A drone's lift propeller is a carbon blade pair with a flat hub, 36 mm across and 10 thick with a 10 mm bore, that lies on top of its motor. Four M3 × 16 cap screws on a 23 mm circle pass through the hub into the motor's rotor, which has 4 mm of thread. Their heads, 5.5 mm across, must not dig into the carbon. The propeller pulls upward with up to 155 N and takes up to 6 N m, outdoors in all weathers. Each drone has four such propellers, so 400 of these parts are needed a year.

Bare screw heads would press on about 63 mm² of carbon. A disc under them spreads the same clamping force, and that is the part's whole job. It touches some 690 mm² of the hub, but the force widens by only about 30° a side through 2 mm of plate, to a circle 7.8 mm across under each head. That makes about 160 mm² in all, two and a half times what the bare heads have.

The screws fix its thickness: 16 mm less 10 of hub and 4 of thread leaves 2 mm. At 155 N the four screws see 39 N each from thrust, but their preload weighs far more on the plate. To carry 6 N m by friction, at 0.2 and a radius of 11.5 mm, takes 2600 N; with the thrust that is some 700 N a screw, or 44 MPa under its head. 6061-T6 yields at about 240 MPa, so 2 mm of it is ample even at twice that preload.

The diameter is 32 mm. That leaves 1.75 mm of plate outside the screw heads and keeps the disc inside the hub's edge. The four holes are 3.2 mm, and there is a 6 mm hole in the centre. It is a flat blank, so the laser cuts it complete. Tumbling takes off the burr that would otherwise mark the carbon, and black anodising protects it from the weather.

The model, in CadQuery:

```python
"""Clamp plate."""

import math
import cadquery as cq

PROP_CIRCLE = 23
CLAMP_PLATE = (32, 2)


def grid(width, length, x=0, y=0):
    return [(x + i * width / 2, y + j * length / 2) for i in (1, -1) for j in (1, -1)]


def bolt_circle(d):
    return grid(d / math.sqrt(2), d / math.sqrt(2))


result = (
    cq.Workplane("XY")
    .circle(CLAMP_PLATE[0] / 2)
    .pushPoints(bolt_circle(PROP_CIRCLE))
    .circle(3.2 / 2)
    .pushPoints([(0, 0)])
    .circle(6 / 2)
    .extrude(CLAMP_PLATE[1] / 2, both=True)
)
```
